The rear of a sheet-steel lift column needs a cover for the opening between two arms that travel up and down through it, to keep chips off the screw and guides. Measured from the column's centre line and the table's top, the arms' inner edges run at 38 mm each side, the column's cap closes the top at 581.8 mm, and the cover is held by M4 threads at 22 mm each side, 12.5 and 567.5 mm up, in two blocks whose faces lie 1.2 mm inside the column's rear surface. It carries no load; the nearest moving part inside is about 15 mm away, and a plate passes 12 mm behind. The shop makes 300 a year, and its tumbler takes pieces up to 300 mm.

A flat strip does most of this job, laser cut from 1.2 mm DC01 so that it lies flush with the column's rear surface. It is 72 mm wide, which leaves 2 mm between each edge and the passing arm, and 580.8 mm long, 1 mm less than the height under the cap. The powder coat adds 0.1 to 0.2 mm to the length, so a strip of the full 581.8 mm wouldn't go in between table and cap; this one keeps at least 0.8 mm.

The sheet alone screens the screw, but not the guides. They stand 46 mm each side, right behind the slots that the arms run in, and it leaves these open from 36 to 52 mm. So a bought self-adhesive brush strip is stuck along each side of its rear face after the coat, with bristles that the arms can part. Each is 540 mm long and sits from 20 to 560 mm up, between the screw heads; above and below, the two blocks close the slots from behind. The brush's carrier ends 30 mm from the centre line, which leaves the bristles 8 mm beside the arm to fold into, and is at most 6 mm thick, half the room to the passing plate. The bristles are 25 mm long and reach to 55 mm, 3 mm past the slot. They are tucked in beside the arms before the plate is screwed on. Fine chips can still slip in just above and below each arm, where the bristles stand parted.

The four holes are 5.5 mm for M4 screws. That play lets the strip be centred between the arms before it is tightened.

At this length it won't go in the tumbler, so its edges are broken on the mill from both sides and then powder coated.

The price of a flat strip is stiffness. Over the 555 mm between screws, a 5 N push at the middle bows it about 8 mm. That still clears the lift inside, but it is a chip cover and not something to lean on.

The part in FreeCAD (millimetres); the brush strips are bought, and not drawn:

```python
"""Back strip, drawn lying flat: x runs from the column's centre line, y up from the table's top, z inward from the column's rear surface."""

import FreeCAD as App
import Part
from FreeCAD import Vector

TABLE_H = 19
COLUMN_TOP = 602
COLUMN_T = 1.2
BACK_STRIP_W = 72
END_T = 25
GUIDE_L = 550
GUIDE_SOCKET = 10
FOOT_TOP = TABLE_H + END_T
GUIDE_Z = FOOT_TOP - GUIDE_SOCKET
TOP_PLATE_Z = GUIDE_Z + GUIDE_L - GUIDE_SOCKET
STRIP_SCREW_X = 22
SHELL_HOLE = 5.5
STRIP_GAP = 1  # under the cap, for the powder coat

SHELL_H = COLUMN_TOP - COLUMN_T - TABLE_H
STRIP_L = SHELL_H - STRIP_GAP
SHELL_SCREW_ZS = (END_T / 2, TOP_PLATE_Z + END_T / 2 - TABLE_H)

# After the coat two brush strips are stuck on the face z = 0, from y = 20 to 560; their carriers end at x = -30 and 30
strip = Part.makeBox(BACK_STRIP_W, STRIP_L, COLUMN_T, Vector(-BACK_STRIP_W / 2, 0, 0))
corners = [e for e in strip.Edges if abs(e.Length - COLUMN_T) < 1e-6]
strip = strip.makeFillet(1, corners)
holes = [
    Part.makeCylinder(SHELL_HOLE / 2, COLUMN_T, Vector(side * STRIP_SCREW_X, z, 0))
    for side in (-1, 1)
    for z in SHELL_SCREW_ZS
]
strip = strip.cut(holes)

result = strip
Part.show(result)
```
